A toothed belt drives the input shaft of a robot's wrist reducer. This is the pulley on that shaft. Heights are from the belt's middle plane, outward positive.

- Belt: HTD 3M, 6 mm wide, from a 36-tooth motor pulley with two flanges; ratio 1:1; 25 N a span.
- Shaft: 8 mm with a flat 0.5 mm deep, ending at +1.8; M3 end screw with a 10 mm washer.
- The pulley bears on a 13 mm shim ring at −1.5.
- A fixed bearing boss, 24 mm across, rises round the shaft to −3.5. The casting's floor lies at −5.5.
- A cover lies at +5.5, screw head included.
- Torque 0.2 N m at peak, up to 4,500 rpm.
- 300 a year.

Height is the problem: the belt should run close to the bearing, yet the boss is in the way. The pulley is therefore hollow underneath. A 25.5 mm recess, 3 mm deep, drops over the 24 mm boss with 0.75 mm all round.

What remains at the shaft is a 3.5 mm web. It is enough: the two spans load it with 2 × 25 = 50 N, about 2 N/mm² on the shaft, and the peak torque makes a difference of only 0.2/0.0172 = 12 N between them. The bore is broached with a flat, so no key or set screw is needed, and the end screw clamps the web onto the shim. Its washer sits in a well 11 mm across and 1.5 deep, which keeps the head under the cover.

The body is turned from 6061, 33.6 mm over the teeth, and 36 grooves are milled to the HTD form. It has one flange, 37 mm across and 1 mm thick, on the inner side. The motor pulley's two flanges guide the belt the other way.

CAD program (CadQuery, mm):

```python
"""Small input pulley."""

import math
import cadquery as cq

PLAY = 0.02  # of a pilot in its bore
SHAFT_FLAT = 0.5
PULLEY_RIM = 1


class HTD_3M:
    pitch = 3
    teeth = 36
    land = 0.38
    groove, depth, tip = 0.95, 1.3, 0.3  # groove, tip: radii of the pulley's HTD form
    flank = 15  # its angle
    face = 7
    rim = 37


class SMALL_INPUT:  # J5
    face = 51
    boss = 60
    belt_z = 63.5
    boss_d = 24
    seat = 8
    width = 5
    lip = 1
    washer = 10
    well = 1.5
    belt = HTD_3M


def polar(r, angle, centre=(0, 0)):
    return centre[0] + r * math.cos(math.radians(angle)), centre[1] + r * math.sin(math.radians(angle))


def shim_t(drive):
    return drive.boss - drive.face + 2 * (drive.lip - drive.width)


def pulley_foot(drive):
    """Where an input pulley bears on the shim ring over the outer bearing."""
    return drive.boss + drive.lip + shim_t(drive)


def tip_r(belt):
    return belt.teeth * belt.pitch / (2 * math.pi) - belt.land


def groove_angles(belt):
    return [360 * (k + 0.5) / belt.teeth for k in range(belt.teeth)]


def tooth_outline(belt):
    """HTD teeth: round grooves, flanks that open outward, and rounded tips. The lands are left as turned."""
    rim, beside = tip_r(belt) + PLAY, (belt.groove + belt.tip) / math.cos(math.radians(belt.flank))
    crest = math.sqrt((rim - belt.tip) ** 2 - beside**2)
    root = tip_r(belt) - belt.depth + belt.groove  # centre of the groove
    lean = math.degrees(math.atan2(beside, crest))  # from the middle of the groove to the middle of a tip
    normal = math.degrees(
        math.atan2(beside, root - crest) - math.acos((belt.groove + belt.tip) / math.hypot(root - crest, beside))
    )  # of the flank

    def placed(point, angle):
        return polar(math.hypot(*point), angle + math.degrees(math.atan2(point[1], point[0])))

    low, high = (crest, -beside), (crest, beside)
    wire = cq.Workplane("XY").workplane(offset=-belt.face / 2).moveTo(*polar(rim, groove_angles(belt)[0] - lean))
    for angle in groove_angles(belt):
        tip_in, tip_in_end, groove_start, groove_mid, groove_end, tip_out_start, tip_out = (
            placed(point, angle)
            for point in (
                polar(belt.tip, (normal - lean) / 2, low),
                polar(belt.tip, normal, low),
                polar(-belt.groove, normal, (root, 0)),
                (root - belt.groove, 0),
                polar(-belt.groove, -normal, (root, 0)),
                polar(belt.tip, -normal, high),
                polar(belt.tip, (lean - normal) / 2, high),
            )
        )
        wire = (
            wire.threePointArc(tip_in, tip_in_end)
            .lineTo(*groove_start)
            .threePointArc(groove_mid, groove_end)
            .lineTo(*tip_out_start)
            .threePointArc(tip_out, polar(rim, angle + lean))
            .threePointArc(polar(rim, angle + 180 / belt.teeth), polar(rim, angle + 360 / belt.teeth - lean))
        )
    return wire.close()


def d_bore(d, length):
    """A bore that takes a shaft with a flat."""
    x = d / 2 - SHAFT_FLAT + PLAY
    y = math.sqrt((d / 2) ** 2 - x**2)
    return cq.Workplane("XY").moveTo(x, y).threePointArc((-d / 2, 0), (x, -y)).close().extrude(length, both=True)


def input_pulley_profile(drive):
    """Hollow over the bearing's boss. The bore is the broach's pilot."""
    belt, foot = drive.belt, pulley_foot(drive) - drive.belt_z
    half, bore, well, bell = belt.face / 2, drive.seat / 2 - SHAFT_FLAT, drive.washer / 2 + 0.5, drive.boss_d / 2 + 0.75
    lead, edge = SHAFT_FLAT + 0.3, 0.3  # chamfers
    return [
        (bore, foot + lead),
        (bore + lead, foot),
        (bell, foot),
        (bell, -half - PULLEY_RIM + edge),
        (bell + edge, -half - PULLEY_RIM),
        (belt.rim / 2, -half - PULLEY_RIM),
        (belt.rim / 2, -half),
        (tip_r(belt), -half),
        (tip_r(belt), half - edge),
        (tip_r(belt) - edge, half),
        (well, half),
        (well, half - drive.well),
        (bore, half - drive.well),
    ]


drive = SMALL_INPUT
belt = drive.belt

# A pulley, with its belt's middle on z = 0.
blank = cq.Workplane("XZ").polyline(input_pulley_profile(drive)).close().revolve(360, (0, 0, 0), (0, 1, 0))
grooves = (
    cq.Workplane("XY")
    .workplane(offset=-belt.face / 2)
    .circle(tip_r(belt) + 1)
    .extrude(belt.face)
    .cut(tooth_outline(belt).extrude(belt.face))
)

result = blank.cut(grooves).cut(d_bore(drive.seat, belt.face))
```
